Four of these carry a pool-cleaning robot, 120,000 a year. Measure z along the axle, outward from the tyre's inner side. The rubber tyre has a bore of 151.4 mm, 26.6 mm deep, with twelve pockets 6.1 mm wide and 1.7 mm deep from z = 2.9 to 11.1; its outer lip opens to 144 mm. A drive gear lies flat against z = 0; its 16 mm bush reaches z = 21, and three 3.5 mm thread-forming screws come through it on a 48 mm radius. A 15 mm washer and a screw head on the axle's end reach z = 26. A flush cap, 2 mm thick, covers them: its outline joins a 28 mm radius on the axle to a 21 mm radius 46 mm away, and its two barbs, 8 mm wide, hook outward at z = 16, 22 mm either side of the axle and 4 mm from it toward the cap's small end. The wheel takes 70 N when the robot is set down full of water, and 3.7 N m if jammed, in sun and chlorine.

Sun and chlorine point to ASA; the quantity to a mould, whose core forms everything behind the face.

- The rim is 152 mm across, so it stretches the tyre by only 0.4%. That wouldn't drive it, so twelve studs do: 3.7 N m / 0.076 m / 12 = 4 N each.
- The wall is 3.5 mm. Twelve ribs of 2.1 mm stiffen the domed face; every other one stops at a ring of 34 mm radius, which avoids a thick knot of plastic at the hub.
- The ribs end 1.5 mm short of the gear, so trapped air can escape when the robot dives.
- Three bosses take the gear's screws. At 3.7 N m each carries 3.7 / 0.048 / 3 = 26 N.
- A well of 17.4 mm clears the washer. The cap lies in a recess 2.1 mm deep with 0.4 mm round it, and its barbs catch under two short walls.

CAD program (FreeCAD, mm):

```python
"""Wheel. Z is the axle, outward from the tyre's inner side; the cap points along X."""

import math
import FreeCAD as App
import Part
from FreeCAD import Vector

DRAFT = 0.6
SKIN = 2.5
GAP = 0.4  # seams
SIDES = (-1, 1)
ST35 = (3.5, 2.8, 3.9, 8)
PILOT = 1
BOSS = 3
FACE_R, FACE_EDGE, FACE_RISE = 71.5, 26.5, 4.5  # domed face, from the tyre's inner side
RIM_R = 76
RIM_KEYS = 12
WHEEL_WALL = 3.5
KEY_ZS = (3, 11)
WHEEL_RIBS, RIB_T, RIB_RING_R = 12, 2.1, 34
CAP_R, CAP_TIP_R, CAP_REACH, CAP_T = 28, 21, 46, 2
CAP_HOOKS, CATCH_Z = [(4, side * 22) for side in SIDES], 16
WHEEL_BOLTS_R, WHEEL_BOLTS = 48, 3
BUSH_D = 16
BUSH_ENDS = (-17, 21)
Z_AXIS = Vector(0, 0, 1)


def polar(r, angle, about=(0, 0)):
    return about[0] + r * math.cos(math.radians(angle)), about[1] + r * math.sin(math.radians(angle))


def span(middle, size):
    return middle - size / 2, middle + size / 2


def pad(xs, ys, start, end, draft=DRAFT):
    """A drafted block, rib or pocket; it narrows from height start to height end."""
    (x0, x1), (y0, y1) = sorted(xs), sorted(ys)
    inset = abs(end - start) * math.tan(math.radians(draft))
    low, high = (0, inset) if end > start else (inset, 0)
    # a wedge narrows along Y, so it is drawn lying down and then stood up
    wedge = Part.makeWedge(x0 + low, min(start, end), -y1 + low, -y1 + high, x0 + high,
                           x1 - low, max(start, end), -y0 - low, -y0 - high, x1 - high)
    return wedge.rotated(Vector(0, 0, 0), Vector(1, 0, 0), 90)


def peg(spot, d, start, end, draft=DRAFT):
    """A drafted round boss or hole; it narrows from height start to height end."""
    height = abs(end - start)
    wide, narrow = d / 2, d / 2 - height * math.tan(math.radians(draft))
    low, high = (wide, narrow) if end > start else (narrow, wide)
    return Part.makeCone(low, high, height, Vector(*spot, min(start, end)))


def pilot(spot, screw, mouth, end):
    """Cored hole for a thread-forming screw."""
    return peg(spot, screw[PILOT] + 0.1, mouth, end, 0.55)


def dome(depth):
    """All that lies deeper than depth under the wheel's domed face."""
    r = (FACE_R ** 2 + FACE_RISE ** 2) / (2 * FACE_RISE)
    body = Part.makeSphere(r - depth)
    # the poles and the seam lie well away from the face
    body.Placement = App.Placement(Vector(0, 0, FACE_EDGE + FACE_RISE - r), App.Rotation(Vector(1, 0, 0), 90))
    return body


def cap_prism(by, start, end):
    lean = math.degrees(math.acos((CAP_R - CAP_TIP_R) / CAP_REACH))
    hub = [Vector(*polar(CAP_R + by, a), start) for a in (lean, 180, -lean)]
    tip = [Vector(*polar(CAP_TIP_R + by, a, (CAP_REACH, 0)), start) for a in (-lean, 0, lean)]
    wire = Part.Wire([
        Part.Arc(*hub).toShape(),
        Part.LineSegment(hub[2], tip[0]).toShape(),
        Part.Arc(*tip).toShape(),
        Part.LineSegment(tip[2], hub[0]).toShape(),
    ])
    return Part.Face(wire).extrude(Vector(0, 0, end - start))


WHEEL_BOSSES = [polar(WHEEL_BOLTS_R, 60 + 360 * k / WHEEL_BOLTS) for k in range(WHEEL_BOLTS)]
CAP_FLOOR = CAP_T + 0.1 + SKIN


def rim_keys():
    """Studs on the rim, which drive the tyre and keep it from working off."""
    key = pad(span(RIM_R, 2.8), span(0, 6), *KEY_ZS)
    return [key.rotated(Vector(0, 0, 0), Z_AXIS, 15 + 360 * k / RIM_KEYS) for k in range(RIM_KEYS)]


recess = cap_prism(GAP, 15, 40).cut(dome(CAP_T + 0.1))
floor = cap_prism(GAP + SKIN, 15, 40).cut(dome(CAP_FLOOR))

hollow = peg((0, 0), 2 * (RIM_R - WHEEL_WALL), 0, 35).common(dome(WHEEL_WALL)).cut(floor)
walls = [peg((0, 0), BUSH_D + 6.6, 30, 0)]
walls += [peg(spot, ST35[BOSS] + 0.4, 30, 0) for spot in WHEEL_BOSSES]
for k in range(WHEEL_RIBS):  # every other rib ends at the ring; all stop short of the gear, to let the air out
    rib = pad((RIB_RING_R if k % 2 else 8, RIM_R), span(0, RIB_T), 30, 1.5, 0.55)
    walls.append(rib.rotated(Vector(0, 0, 0), Z_AXIS, 360 * k / WHEEL_RIBS))
ring_outside = Part.makeCone(RIB_RING_R + RIB_T / 2 - 0.3, RIB_RING_R + RIB_T / 2, 27, Vector(0, 0, 3))
ring_inside = Part.makeCone(RIB_RING_R - RIB_T / 2 + 0.3, RIB_RING_R - RIB_T / 2, 27, Vector(0, 0, 3))
walls.append(ring_outside.cut(ring_inside))
for x, y in CAP_HOOKS:  # the cap's barbs catch under these walls
    walls.append(pad(span(x, 8.6), (y + math.copysign(0.13, y), y + math.copysign(2.3, y)), 27, CATCH_Z + 0.2))
for wall in walls:
    hollow = hollow.cut(wall)

inner, outer = [peg((0, 0), 2 * RIM_R, KEY_ZS[0], end) for end in (0, 35)]
wheel = outer.multiFuse([inner] + rim_keys()).removeSplitter()
wheel = wheel.common(dome(0))
wheel = wheel.cut(recess).cut(hollow)
wheel = wheel.cut(peg((0, 0), 17.4, 35, BUSH_ENDS[1] - 0.5))  # well for the axle's washer and screw
wheel = wheel.cut(peg((0, 0), BUSH_D + 0.1, 0, 30, 0.5))
for spot in WHEEL_BOSSES:
    wheel = wheel.cut(pilot(spot, ST35, 0, 25.4))
for x, y in CAP_HOOKS:
    wheel = wheel.cut(pad(span(x, 9), (y - math.copysign(2.6, y), y + math.copysign(0.15, y)), 24, 32, 0))

result = wheel.removeSplitter()
Part.show(result)
```
